Each of the three rope pulleys in a server lift turns on a ball bearing between two steel cheeks, and needs a pin to carry it. The bearing's inner ring has a 20 mm bore and is 17.75 mm wide. The cheeks are 6.35 mm thick, stand 18.8 mm apart and have 20.25 mm holes. The rope passes half round the pulley with a pull of 2.4 kN, so the pin carries 4.8 kN across its middle. It must stay in place by itself, yet come out with hand tools. Dry indoor use; 1,200 a year.

The bearing's bore fixes the diameter, so the check is whether 20 mm is strong enough. With supports 25 mm apart and the load spread over the inner ring, bending is about 20 Nm. Over 783 mm³ that is 25 MPa, low for C45 steel.

The pin is turned from bar in one set-up, tumbled and zinc plated. The shank is 19.98 mm, a sliding fit in the ring. A head of 26 mm diameter, 3 mm thick, stops it at one cheek. At the other end a 19 mm groove, 1.3 mm wide, takes a standard circlip, which comes off with pliers. The groove starts 0.8 mm beyond the outer cheek face, so the clip goes on without squeezing the cheeks. A chamfer on the tip leads the pin through cheeks and bearing.

The part in CadQuery (millimetres):

```python
"""Pulley pin."""

import cadquery as cq

T6 = 6.35
CHEEK_GAP = 18.8
CHEEK_OUT = CHEEK_GAP / 2 + T6

PIN_GROOVE = 2 * CHEEK_OUT + 0.8  # for a DIN 471 circlip, 19 x 1.3
PULLEY_PIN = [(13, -3), (13, 0), (9.99, 0), (9.99, PIN_GROOVE), (9.5, PIN_GROOVE), (9.5, PIN_GROOVE + 1.3), (9.99, PIN_GROOVE + 1.3), (9.99, PIN_GROOVE + 3.3), (9.2, PIN_GROOVE + 4.1)]
corners = [(0, PULLEY_PIN[0][1]), *PULLEY_PIN, (0, PULLEY_PIN[-1][1])]

result = cq.Workplane("XZ").polyline(corners).close().revolve(360, (0, 0), (0, 1))
```
